A robot's main cable, Ø17, rolls in a loop inside the base as the turret turns ±150°. This part hangs under the turret and holds the loop's upper end. 120 a year.

Datum: a point on the turret's underside, 103 mm from the waist axis; z down, x outward.
- Turret: two M5 threads at x 21, y ±9, in cast bosses.
- Cable clip: one M5 screw at z 57, y 0, on an upright face at x 4 that looks outward. The clip is turned to its angle on that screw.
- Cable-tie mount: one M3 screw at z 14, y 0, on the same face.

Allow 50 N at the clip in any direction, repeated with every turn. Stay within x −5 to 30, 36 mm of width and 75 mm of depth, or the bracket meets fixed parts as it swings round. The clip is fitted through a window, with one hand.

A foot on the bosses and a leg down to the clip make a plain angle, so it is laser cut from S235, bent once and tapped. Zinc plating protects it.

The sheet is 4 mm because the clip screw must be fitted with one hand: the leg carries the M5 thread itself, five turns of it, and needs no nut. Strength follows easily. 50 N × 57 mm on a leg 32 wide and 4 thick gives 33 MPa, and the clip moves by about 0.1 mm.

The foot is 28 mm long and the leg 66, which leaves 9 mm below the clip screw. The bend has a 4 mm inside radius, so the leg is flat from z 8, above the tie mount's seat.

All edges of the outline are rounded by 0.5 mm, ahead of the bending and the plating. Left square from the laser, where the hand reaches in and where the moving cable runs only 1.5 mm off the leg, they could cut the one and chafe the other.

CAD program (build123d, mm):

```python
"""Trunk bracket."""

import math
from dataclasses import dataclass
from build123d import *

LEAD_IN = 0.5
POINT = 140  # drill point
PITCH = {3: 0.5, 4: 0.7, 5: 0.8, 6: 1, 8: 1.25, 10: 1.5, 12: 1.5, 16: 1.5, 25: 1.5, 32: 1.5, 60: 1.5}  # from M12 up: gland and ring nut threads
CLEARANCE = {3: 3.4, 4: 4.5, 5: 5.5, 6: 6.6, 8: 9, 10: 11, 12: 14}
COUNTERBORE = {3: 6.5, 4: 8, 5: 10, 6: 11, 8: 14, 10: 17.5}
CENTRE = ((0, 0),)


@dataclass(frozen=True)
class Holes:
    """Like holes in one face of a piece. "out" points out of their mouths."""

    kind: str  # "clear", "drill", "tap" or "ream"
    size: float
    mouths: tuple
    out: tuple
    depth: float
    through: bool = True
    sink: float = 0  # depth of the counterbore

    @property
    def d(self):
        return CLEARANCE[self.size] if self.kind == "clear" else self.size

    @property
    def drill_d(self):
        if self.kind == "tap":
            return round(self.size - PITCH[self.size], 1)
        return round(self.size) - 0.2 if self.kind == "ream" else self.d

    @property
    def drill_depth(self):
        return self.depth + (2 * PITCH[self.size] if self.kind == "tap" else 1 if self.kind == "ream" else 0)

    def seats(self, place):
        """Where the heads of their screws bear, once the piece stands at its place."""
        return [place * Plane(mouth, z_dir=self.out).location * Pos(0, 0, -self.sink) for mouth in self.mouths]


@dataclass(frozen=True)
class Pattern:
    """Screws or pins of one size. The pieces that they join each take their holes from it, from a mouth's height to an end's."""

    size: float
    spots: tuple

    def holes(self, kind, mouth, end, through=True, sink=0, plane=Plane.XY):
        mouths = tuple(tuple(plane.from_local_coords((x, y, mouth))) for x, y in self.spots)
        return Holes(kind, self.size, mouths, tuple(plane.z_dir * math.copysign(1, mouth - end)), abs(mouth - end), through, sink)

    def clear(self, mouth, end, **more):
        return self.holes("clear", mouth, end, **more)

    def tapped(self, mouth, end, through=False, **more):
        return self.holes("tap", mouth, end, through, **more)

    def reamed(self, mouth, end, through=False, play=0, **more):
        return Pattern(self.size + play, self.spots).holes("ream", mouth, end, through, **more)


def polar(radius, angle):
    return radius * math.cos(math.radians(angle)), radius * math.sin(math.radians(angle))


def on_grid(size, xs, ys):
    return Pattern(size, tuple((x, y) for x in xs for y in ys))


SENSOR_SCREW = 8
BRACKET_SIZE = (28, 32, 66)
BRACKET_SHEET = 4
BRACKET_EDGE = 0.5  # radius on the cut edges, for the hand and the moving cable
BRACKET_BOLTS = on_grid(5, (21,), (-9, 9))
UPPER_CLIP = Plane((BRACKET_SHEET, 0, BRACKET_SIZE[2] - 9), (0, *polar(-1, -24)), (1, 0, 0))
BRACKET_TIE = Plane((BRACKET_SHEET, 0, 22), (0, 0, -1), (1, 0, 0))
BRACKET_HOLES = {"turret": BRACKET_BOLTS.clear(BRACKET_SHEET, 0), "clip": Pattern(5, CENTRE).tapped(0, -BRACKET_SHEET, True, plane=UPPER_CLIP),
                 "tie mount": Pattern(3, ((SENSOR_SCREW, 0),)).tapped(0, -BRACKET_SHEET, True, plane=BRACKET_TIE)}


def half_section(corners, lead_in=LEAD_IN):
    """The sketch that a round piece is revolved from, through corners (diameter, z), with a lead-in on each outside edge."""
    points = [Vector(d / 2, z) for d, z in corners]
    triples = list(zip(points[-1:] + points[:-1], points, points[1:] + points[:1]))
    sense = math.copysign(1, sum(b.cross(c).Z for _, b, c in triples))
    outside = [b for a, b, c in triples if b.X > 0 and sense * (b - a).normalized().cross((c - b).normalized()).Z > 0.99
               and min((b - a).length, (c - b).length) > 2 * lead_in]
    with BuildSketch(Plane.XZ) as sketch:
        Polygon(*points[:: int(sense)], align=None)
        if lead_in and outside:
            chamfer([v for v in sketch.vertices() if any((Vector(v) - b).length < 1e-6 for b in outside)], lead_in)
    return sketch.sketch


def drill(*patterns):
    """Cuts holes with their counterbores; blind ones end in the drill's point."""
    for holes in patterns:
        corners = [(0, 0), (COUNTERBORE[holes.size], 0), (COUNTERBORE[holes.size], -holes.sink)] if holes.sink else [(0, 0)]
        corners += [(holes.d, -holes.sink), (holes.d, -holes.depth)]
        if holes.through:
            corners += [(0, -holes.depth)]
        else:
            tip = holes.drill_depth + holes.drill_d / 2 / math.tan(math.radians(POINT / 2))
            corners += [(holes.drill_d, -holes.depth), (holes.drill_d, -holes.drill_depth), (0, -tip)]
        hole = revolve(half_section(dict.fromkeys(corners), 0), Axis.Z, mode=Mode.PRIVATE)
        with Locations([Plane(mouth, z_dir=holes.out).location for mouth in holes.mouths]):
            add(hole, mode=Mode.SUBTRACT)


foot, width, leg = BRACKET_SIZE
with BuildPart() as bracket:
    with BuildSketch(Plane.XZ) as angle:
        Polygon((0, 0), (foot, 0), (foot, BRACKET_SHEET), (BRACKET_SHEET, BRACKET_SHEET), (BRACKET_SHEET, leg), (0, leg), align=None)
        for corner, radius in ((0, 2 * BRACKET_SHEET), (BRACKET_SHEET, BRACKET_SHEET)):
            fillet(angle.vertices().sort_by_distance((corner, corner, 0))[0], radius)
    extrude(amount=width / 2, both=True)
    # All edges but the four lines where the bend runs out, which are smooth already
    fillet([e for e in bracket.edges() if abs(e.center().Y) > 1 or max(e.center().X, e.center().Z) > foot - 1], BRACKET_EDGE)
    drill(*BRACKET_HOLES.values())

result = bracket.part
```
